Please design the driven bevel gear for a 90-degree lathe tool holder. It turns the cutter spindle at input speed, up to 6,000 rpm, with 25 N m either way, in grease, for 5,000 hours at 1,500 rpm.

Positions run rearward from where the axes cross.

- Mating gear: 19 teeth, outer module 2.5, face 10 mm, pressure angle 20 degrees, right-hand spiral of 35 degrees.
- Spindle seat: 19.99 mm, with two opposite keys 6 wide and 12 long, their tops 11.5 mm from the axis, edges chamfered 0.3.
- Clamped between a 26 mm spacer at 18.25 and a 24 mm shim at 30.5.
- Housing bore: 49.5 mm to 24.5, 47.5 to 25.75, 45 to 27, 35 to 30.25; then a bearing cup, 30.9 mm inside.
- Way in: edgewise through a 48.5 mm hole.

The spindle bends slightly under cutting load. Yearly need: 1,000.

Equal speed asks for 19 teeth again, with a left-hand spiral to mesh. At mid-face, 20.2 mm from the axis, the tooth force is 25,000 / 20.2 = 1,240 N. I estimate 400 MPa at the tooth root and 1,020 on the flank, still to be tested, so the gear is carburised 20MnCr5.

The blank is turned, the keyways broached and the teeth milled on five axes; 1,000 a year does not justify a bevel generator. Bore and end faces are ground after hardening, and the flanks lapped with the mating gear. Crowning of 0.012 mm keeps contact off the tooth ends when the spindle bends.

Full teeth would measure 50.5 mm across and not pass the 48.5 mm hole, so the rim is turned to 48. Counting one and a half of the two keys, the keyways bear 25,000 / 10 / (1.5 x 12 x 1.66) = 84 MPa. The 30 mm hub ends in a 1.5 mm chamfer.

CAD program (FreeCAD, mm):

```python
"""Output gear."""

from math import acos, asin, atan, cos, hypot, log, pi, radians, sin, tan

import FreeCAD as App
import Part
from FreeCAD import Vector

B30203 = (17, 40, 13.25, 12, 11)
MODULE, TEETH, TOOTH_FACE, ADDENDUM, DEDENDUM, BACKLASH, CROWN = 2.5, 19, 10, 2.1, 2.6, 0.08, 0.012
PITCH_CONE, SPIRAL, PRESSURE = radians(45), radians(35), radians(20)
GEAR_D, GEAR_FRONT, HUB, HUB_D = 48, 18.25, 26, 30  # the rim is turned down to pass through the 48.5 mm hole
HEEL = MODULE * TEETH / 2 / sin(PITCH_CONE)
TOE, MID_FACE = HEEL - TOOTH_FACE, HEEL - TOOTH_FACE / 2
TIP_CONE, ROOT_CONE = PITCH_CONE + atan(ADDENDUM / HEEL), PITCH_CONE - atan(DEDENDUM / HEEL)
REAR_SHOULDER = -30.25
REAR_BACK = REAR_SHOULDER - B30203[2]
SHIM = (17, 24, 1)  # DIN 988; a pack, picked to put the output gear at its mounting distance
GEAR_BORE = 20
OUTPUT_BACK = -REAR_BACK - B30203[3] - SHIM[2]
GEAR_KEY = (12, 6, 4)
KEY_IN_HUB = 1.6


def on_cone(distance, angle):
    """(diameter, z) of a gear's cone of that angle, where it meets the end cone at this distance from the apex."""
    slant = distance / cos(angle - PITCH_CONE)
    return 2 * slant * sin(angle), slant * cos(angle)


TOE_CONE, BACK_CONE = TOE / cos(PITCH_CONE), HEEL / cos(PITCH_CONE)  # where they meet the axis
GEAR_RIM = [on_cone(TOE, TIP_CONE), (GEAR_D, GEAR_D / 2 / tan(TIP_CONE)), (GEAR_D, BACK_CONE - GEAR_D / 2), (2 * (BACK_CONE - HUB), HUB)]
GEAR_DISH = [GEAR_RIM[0], (2 * (TOE_CONE - GEAR_FRONT), GEAR_FRONT)]
OUTPUT_GEAR_OUT = [*GEAR_RIM, (HUB_D, HUB, 1), (HUB_D, OUTPUT_BACK, 1.5)]
OUTPUT_GEAR_IN = [*GEAR_DISH, (GEAR_BORE, GEAR_FRONT, 0.3), (GEAR_BORE, OUTPUT_BACK, 0.3)]


def chamfered(contour, inside=False):
    """The contour with its chamfers written out as points."""
    across = 10 if inside else -10
    row = [(contour[0][0] + across, contour[0][1]), *contour, (contour[-1][0] + across, contour[-1][1])]
    points = []
    for before, (d, z, *size), after in zip(row, row[1:], row[2:]):
        for other in (before, after) if size else ():
            share = size[0] / hypot((other[0] - d) / 2, other[1] - z)
            points.append((d + (other[0] - d) * share, z + (other[1] - z) * share))
        if not size:
            points.append((d, z))
    return points


def turned(outside, inside):
    """A round body: its outer contour, less its bore. Both contours start at the same point."""
    contour = chamfered(outside) + chamfered(inside, True)[:0:-1]
    points = [Vector(d / 2, 0, z) for d, z in contour]
    profile = Part.Face(Part.makePolygon(points + points[:1]))
    return profile.revolve(Vector(0, 0, 0), Vector(0, 0, 1), 360)


def flank_point(z, cone, side, hand):
    """A point of a tooth gap's flank at height z: a crowned spherical involute, wound on a spiral of constant angle."""
    distance, radius = z / cos(cone), z * tan(cone)
    base = asin(sin(PITCH_CONE) * cos(atan(tan(PRESSURE) / cos(SPIRAL))))
    involute = [acos(cos(a) / cos(base)) / sin(base) - acos(tan(base) / tan(a)) for a in (cone, PITCH_CONE)]
    along, up = 2 * (distance - MID_FACE) / TOOTH_FACE, (cone - PITCH_CONE) / (TIP_CONE - PITCH_CONE)
    half_gap = (pi + BACKLASH / MODULE) / (2 * TEETH) + involute[0] - involute[1] + CROWN * (along**2 + up**2 / 2) / radius
    angle = hand * tan(SPIRAL) / sin(PITCH_CONE) * log(distance / MID_FACE) + side * half_gap
    return Vector(radius * cos(angle), radius * sin(angle), z)


def spline(points):
    curve = Part.BSplineCurve()
    curve.interpolate(points)
    return curve.toShape()


def bevel_gear(blank, hand, first_gap):
    first, last = on_cone(TOE, TIP_CONE)[1] - 0.5, on_cone(HEEL, ROOT_CONE)[1] + 0.5
    cones = [ROOT_CONE + (TIP_CONE - ROOT_CONE) * share for share in (0.11, 0.3, 0.55, 0.8, 1.15)]
    sections = []
    for z in [first + (last - first) * k / 5 for k in range(6)]:
        left, right = ([flank_point(z, cone, side, hand) for cone in cones] for side in (1, -1))
        sections.append(Part.Wire([
            spline(right),
            Part.LineSegment(right[-1], left[-1]).toShape(),
            spline(left[::-1]),
            spline([left[0], flank_point(z, ROOT_CONE, 0, hand), right[0]]),  # round root
        ]))
    gap = Part.makeLoft(sections, True, False, False, 8)
    gaps = [gap.rotated(Vector(0, 0, 0), Vector(0, 0, 1), first_gap + 360 * k / TEETH) for k in range(TEETH)]
    return blank.cut(gaps)


gear = bevel_gear(turned(OUTPUT_GEAR_OUT, OUTPUT_GEAR_IN), -1, 180 / TEETH)
key_width = GEAR_BORE + 2 * KEY_IN_HUB
keyway = Part.makeBox(key_width, GEAR_KEY[1], OUTPUT_BACK, Vector(-key_width / 2, -GEAR_KEY[1] / 2, 0))

result = gear.cut(keyway).removeSplitter()
Part.show(result)
```
